This body holds the bearings of a ball screw's driven end in a machine plate; 3,000 are needed a year. Measured from its front end, a 34 H7 bore in the plate locates it over 17 mm, where the plate's face begins. Four M4 cap screws on a 42 mm circle hold it, their heads seated at 23 mm, within an outline 42 mm square and 52 mm over corners. Two bearings, 26 mm outside and together up to 16 mm wide, start at 5 mm; only their outer rings, 21.5 mm inside, may touch. A 20 x 4 mm lip seal goes in front of them. Behind, a cover with a 25.95 mm spigot clamps the rings with 5,200 N through four M3 screws, which enter 3 mm on a 34 mm circle, 25 degrees from the M4 screws. Thrust is 1,900 N either way, in dusty air.

Bearing seat and pilot must share an axis, square to the mounting face. I turn the housing from C45 bar, then grind pilot, mounting face, 26 mm seat and shoulder in one holding. Reliefs 0.2 mm deep let the wheel run out at both corners.

The seal sits in a 20 mm bore, 4.2 mm deep. A 0.8 mm stop bored 18 mm keeps it off the bearing. The outer ring bears outside 21.5 mm, so the full 5 mm of metal in front backs it, not the thin stop.

Clamp and thrust together are at most 7,100 N. The thinnest ring of wall, 26 mm inside and 33.58 mm outside at the pilot's relief, has 355 mm², so it sees 20 MPa.

The flange is 6 mm thick. Its M3 holes are drilled 5.2 mm deep with flat bottoms, leaving 0.8 mm so that the mounting face stays whole. They are tapped 4.45 mm deep, past the screws' ends. Blackening with oil slows rust.

The part in build123d (millimetres):

```python
"""Housing."""

from build123d import *

PILOT_D = 33.98  # 34 g6
PILOT_L = 17
SQUARE = 42
CORNER_D = 52
BOLT_CIRCLE = 42
BOLT_ANGLE = 45
BOLT_HOLE = 4.5
EDGE = 0.3
BEARING_D = 26  # seat H6
FLANGE_T = 6
HOUSING_L = PILOT_L + FLANGE_T
SHOULDER_Z = 5
SEAL_D = 20
SEAL_LEAD = 0.5
STOP_D = 18  # housing and cover each have a shoulder that the seal is pressed home on
STOP_T = 0.8
RELIEF_W = 1.2  # run-out for the grinding wheel
RELIEF_DEPTH = 0.2
SCREW_CIRCLE = 34
SCREW_ANGLE = BOLT_ANGLE + 25
SCREW_D = 3
SCREW_PITCH = 0.5
TAP_DRILL = SCREW_D - SCREW_PITCH
FLOOR_T = 0.8  # under the flat-bottomed holes, so that the mounting face stays whole
DRILL_DEPTH = FLANGE_T - FLOOR_T
TAP_DEPTH = DRILL_DEPTH - 1.5 * SCREW_PITCH  # bottoming tap, lead 2 pitches: full thread to 3.45
PILOT_SEAT_L = SHOULDER_Z - STOP_T
UP = (Align.CENTER, Align.CENTER, Align.MIN)


def rim(part, diameter, z):
    """The circular edge of this diameter at this height."""
    circles = part.edges().filter_by(GeomType.CIRCLE).filter_by_position(Axis.Z, z - 0.01, z + 0.01)
    return circles.filter_by(lambda edge: abs(2 * edge.radius - diameter) < 0.01)


def flange(z, thickness):
    """The square plate with turned corners that housing and cover share."""
    with BuildPart() as plate:
        with BuildSketch(Plane.XY.offset(z)):
            Circle(CORNER_D / 2)
            Rectangle(SQUARE, SQUARE, mode=Mode.INTERSECT)
        extrude(amount=thickness)
        chamfer(plate.edges().filter_by(Axis.Z, reverse=True), EDGE)
    return plate.part


with BuildPart() as housing:
    Cylinder(PILOT_D / 2, PILOT_L - RELIEF_W, align=UP)
    Cylinder(PILOT_D / 2 - RELIEF_DEPTH, PILOT_L, align=UP)
    add(flange(PILOT_L, FLANGE_T))
    with Locations((0, 0, HOUSING_L)):
        CounterBoreHole(STOP_D / 2, BEARING_D / 2, HOUSING_L - SHOULDER_Z)
        with PolarLocations(BOLT_CIRCLE / 2, 4, BOLT_ANGLE):
            Hole(BOLT_HOLE / 2)
        with PolarLocations(SCREW_CIRCLE / 2, 4, SCREW_ANGLE):
            CounterBoreHole(TAP_DRILL / 2, SCREW_D / 2, TAP_DEPTH, DRILL_DEPTH)
    with Locations((0, 0, SHOULDER_Z)):
        Cylinder(BEARING_D / 2 + RELIEF_DEPTH, RELIEF_W, align=UP, mode=Mode.SUBTRACT)
    Cylinder(SEAL_D / 2, PILOT_SEAT_L, align=UP, mode=Mode.SUBTRACT)
    chamfer(rim(housing, PILOT_D, 0) + rim(housing, BEARING_D, HOUSING_L), EDGE)
    chamfer(rim(housing, SEAL_D, 0), SEAL_LEAD)

result = housing.part
```
